In a pressure gauge, a link pulls this lever through 22.5 degrees, and the lever turns a pinion 8 times as far. 20,000 a year.

Datum: its pivot, with the x axis towards the pinion at mid-travel.
- Pinion: 13.5 mm away, 10 teeth, module 0.3, 20 degrees, profile shift +0.45, 2 mm wide.
- Arbor: a 2.5 mm seat, riveted over.
- Link pin: a 1.2 mm tail, 4.3 mm from the pivot at -111.7 degrees.
- A fixed 2.5 mm pillar stands at (8.7, 0). Use it to stop the lever at zero and 0.75 degrees past full travel; pressure turns the lever anticlockwise.

The calibrator must be able to change the link pin's distance slightly with pliers, and the setting must stay. Normal torque is 0.25 N mm; in overload the link may pull 5 N against the stop.

A ratio of 8 to a 10-tooth pinion means an 80-tooth wheel, of which nine teeth are enough: at either stop at least 6 degrees of teeth remain past the line of centres. Their profile shift is -0.45, which cancels the pinion's and keeps the 13.5 mm distance.

The lever is blanked from 0.61 mm C260 brass, its bore is reamed, and the teeth are hobbed from that bore. The tail stays inside the root circle, out of the hob's way.

The pillar stands in a curved window 3.0 mm wide with 1 mm rails. The window's ends are the two stops, so no extra piece is needed and the teeth cannot run out of mesh.

Between hub and link pin the tail makes a loop 1 mm wide. Squeezing or spreading it moves the pin, and the bent brass holds the setting. The loop is also the weakest section, so the overload must be tested on it.

The model, in FreeCAD:

```python
"""Boiler sector."""

from math import acos, atan2, cos, degrees, hypot, pi, radians, sin, tan
import FreeCAD as App
import Part
from FreeCAD import Vector

SHAFT_Y, SWEEP, OVERRUN = 3.5, 180, 6
PORT_Y = 22.5
NECK = (10, 7, 2)
SLOT_DEEP = 2.5
TUBE_R = 22
TUBE_ARC = 165
TUBE_TIP = 3
CAP = (3.5, 4, 0.3)
MODULE, PINION_TEETH, WHEEL_TEETH, SECTOR_TEETH, SHIFT, BACKLASH = 0.3, 10, 80, 9, 0.45, 0.02
TRAIN_TURN = -15
LEVER_T = 0.61
SECTOR_HUB_R = 2.1
SPOKE_W = 2.6
RIM_R = 10.2
RAIL_W = 1
STOP_PLAY = 0.25
TAIL_R, LOOP_W, LOOP_L, LOOP_X, EYE_R = 4.3, 1, 4.5, 1.5, 1.5
LINK_L = 35.5
RIVET_D = 1.2
ARBOR_SEAT = 2.5
PILLAR_D = 2.5
PILLAR_R = 8.7
RATIO, CENTRES = WHEEL_TEETH / PINION_TEETH, MODULE * (PINION_TEETH + WHEEL_TEETH) / 2
HALF_SWING = SWEEP / RATIO / 2
Z = Vector(0, 0, 1)


def polar(r, angle):
    return Vector(r * cos(radians(angle)), r * sin(radians(angle)), 0)


def heading(v):
    return degrees(atan2(v.y, v.x))


def knee(a, ra, b, rb, side):
    """The point ra from a and rb from b, to the left (1) or right (-1) of the line from a to b."""
    d = (b - a).Length
    return a + polar(ra, heading(b - a) + side * degrees(acos((ra**2 + d**2 - rb**2) / (2 * ra * d))))


PINION = Vector(0, SHAFT_Y, 0)
PIVOT = PINION - polar(CENTRES, TRAIN_TURN)
TUBE_CENTRE = Vector(NECK[0] / 2, PORT_Y - TUBE_R, 0)
TUBE_END = TUBE_CENTRE + polar(TUBE_R, 90 - TUBE_ARC) + polar(TUBE_TIP, -TUBE_ARC)
TIP_PIN = TUBE_END + polar(CAP[0] / 2 - SLOT_DEEP, -TUBE_ARC)
TAIL_PIN = knee(PIVOT, TAIL_R, TIP_PIN, LINK_L, -1)


def plate(*curves):
    """A closed outline, extruded to the lever's thickness."""
    wire = Part.Wire([curve.toShape() for curve in curves])
    return Part.Face(wire).extrude(Vector(0, 0, LEVER_T))


def upright_edges(shape):
    return [e for e in shape.Edges if e.BoundBox.ZLength > LEVER_T / 2]


def tip_r(teeth, shift):
    return MODULE * (teeth / 2 + 1 + shift)


def root_r(teeth, shift):
    return MODULE * (teeth / 2 - 1.25 + shift)


def tooth(teeth, shift):
    """One 20 degree involute tooth, on the x axis."""
    pressure, tip, root = radians(20), tip_r(teeth, shift), root_r(teeth, shift)
    base = MODULE * teeth / 2 * cos(pressure)
    half = (pi / 2 + 2 * shift * tan(pressure) - BACKLASH / MODULE) / teeth + tan(pressure) - pressure
    low = max(base, root - 0.02)
    flank = [polar(r, degrees(half - tan(acos(base / r)) + acos(base / r))) for r in (low, (low + tip) / 2, tip)]
    foot = polar(root - 0.1, heading(flank[0]))
    other_flank = [Vector(p.x, -p.y, 0) for p in flank]
    other_foot = Vector(foot.x, -foot.y, 0)
    return plate(
        Part.LineSegment(foot, flank[0]),
        Part.Arc(flank[0], flank[1], flank[2]),
        Part.LineSegment(flank[2], other_flank[2]),
        Part.Arc(other_flank[2], other_flank[1], other_flank[0]),
        Part.LineSegment(other_flank[0], other_foot),
        Part.LineSegment(other_foot, foot),
    )


def arc_slot(start, end, width):
    """A round-ended slot about the pillar's path, clockwise from start to end."""
    inner, outer, middle = PILLAR_R - width / 2, PILLAR_R + width / 2, (start + end) / 2
    return plate(
        Part.Arc(polar(inner, start), polar(inner, middle), polar(inner, end)),
        Part.Arc(polar(inner, end), polar(PILLAR_R, end) + polar(width / 2, end - 90), polar(outer, end)),
        Part.Arc(polar(outer, end), polar(outer, middle), polar(outer, start)),
        Part.Arc(polar(outer, start), polar(PILLAR_R, start) + polar(width / 2, start + 90), polar(inner, start)),
    )


def looped_tail():
    """The looped tail, which is squeezed or spread to set the span, with its eye on the x axis."""
    middle, bend, w = (LOOP_X + TAIL_R) / 2, (TAIL_R - LOOP_X) / 2, LOOP_W / 2
    a, b = Vector(LOOP_X - w, 0, 0), Vector(LOOP_X - w, -LOOP_L, 0)
    c, d = Vector(TAIL_R + w, -LOOP_L, 0), Vector(TAIL_R + w, 0, 0)
    e, f = Vector(TAIL_R - w, 0, 0), Vector(TAIL_R - w, -LOOP_L, 0)
    g, h = Vector(LOOP_X + w, -LOOP_L, 0), Vector(LOOP_X + w, 0, 0)
    loop = plate(
        Part.LineSegment(a, b),
        Part.Arc(b, Vector(middle, -LOOP_L - bend - w, 0), c),
        Part.LineSegment(c, d),
        Part.LineSegment(d, e),
        Part.LineSegment(e, f),
        Part.Arc(f, Vector(middle, -LOOP_L - bend + w, 0), g),
        Part.LineSegment(g, h),
        Part.LineSegment(h, a),
    )
    centre = Vector(TAIL_R, 0, 0)
    # turned so that the cylinder's seam is buried in the loop
    eye = Part.makeCylinder(EYE_R, LEVER_T, centre).rotated(centre, Z, -90)
    hole = Part.makeCylinder(RIVET_D / 2, LEVER_T, centre)
    tail = loop.fuse(eye).removeSplitter()
    corners = [edge for edge in upright_edges(tail) if -EYE_R < edge.CenterOfMass.y < -LOOP_W]
    return tail.makeFillet(0.3, corners).cut(hole)


def sector_outline(outer_r):
    """Hub, spoke, the window round the pillar, rim, and the looped tail."""
    span = SECTOR_TEETH * 180 / WHEEL_TEETH
    rest = HALF_SWING - degrees(STOP_PLAY / PILLAR_R)
    swing = (rest, -rest - OVERRUN / RATIO)
    rim = plate(
        Part.Arc(polar(RIM_R, -span), Vector(RIM_R, 0, 0), polar(RIM_R, span)),
        Part.LineSegment(polar(RIM_R, span), polar(outer_r, span)),
        Part.Arc(polar(outer_r, span), Vector(outer_r, 0, 0), polar(outer_r, -span)),
        Part.LineSegment(polar(outer_r, -span), polar(RIM_R, -span)),
    )
    spoke = Part.makeBox(PILLAR_R, SPOKE_W, LEVER_T, Vector(0, -SPOKE_W / 2, 0))
    hub = Part.makeCylinder(SECTOR_HUB_R, LEVER_T)
    tail = looped_tail().rotated(Vector(0, 0, 0), Z, heading(TAIL_PIN - PIVOT) - TRAIN_TURN + HALF_SWING)

    def sharp(edge):
        """The corners round the hub, and those of the spoke and rim, which a die wants rounded."""
        c = edge.CenterOfMass
        r = hypot(c.x, c.y)
        return r < SECTOR_HUB_R + 0.01 or (c.x > 0 and r < outer_r - 0.1)

    window_rail = arc_slot(*swing, PILLAR_D + 2 * (STOP_PLAY + RAIL_W))
    body = rim.multiFuse([window_rail, spoke, hub, tail]).removeSplitter()
    body = body.makeFillet(0.3, [edge for edge in upright_edges(body) if sharp(edge)])
    body = body.cut(arc_slot(*swing, PILLAR_D + 2 * STOP_PLAY))
    return body.cut(Part.makeCylinder(ARBOR_SEAT / 2, LEVER_T))


sector, one = sector_outline(root_r(WHEEL_TEETH, -SHIFT)), tooth(WHEEL_TEETH, -SHIFT)
span = (SECTOR_TEETH - 1) * 360 / WHEEL_TEETH
teeth = [one.rotated(Vector(0, 0, 0), Z, -span / 2 + i * 360 / WHEEL_TEETH) for i in range(SECTOR_TEETH)]

result = sector.multiFuse(teeth).removeSplitter()
Part.show(result)
```
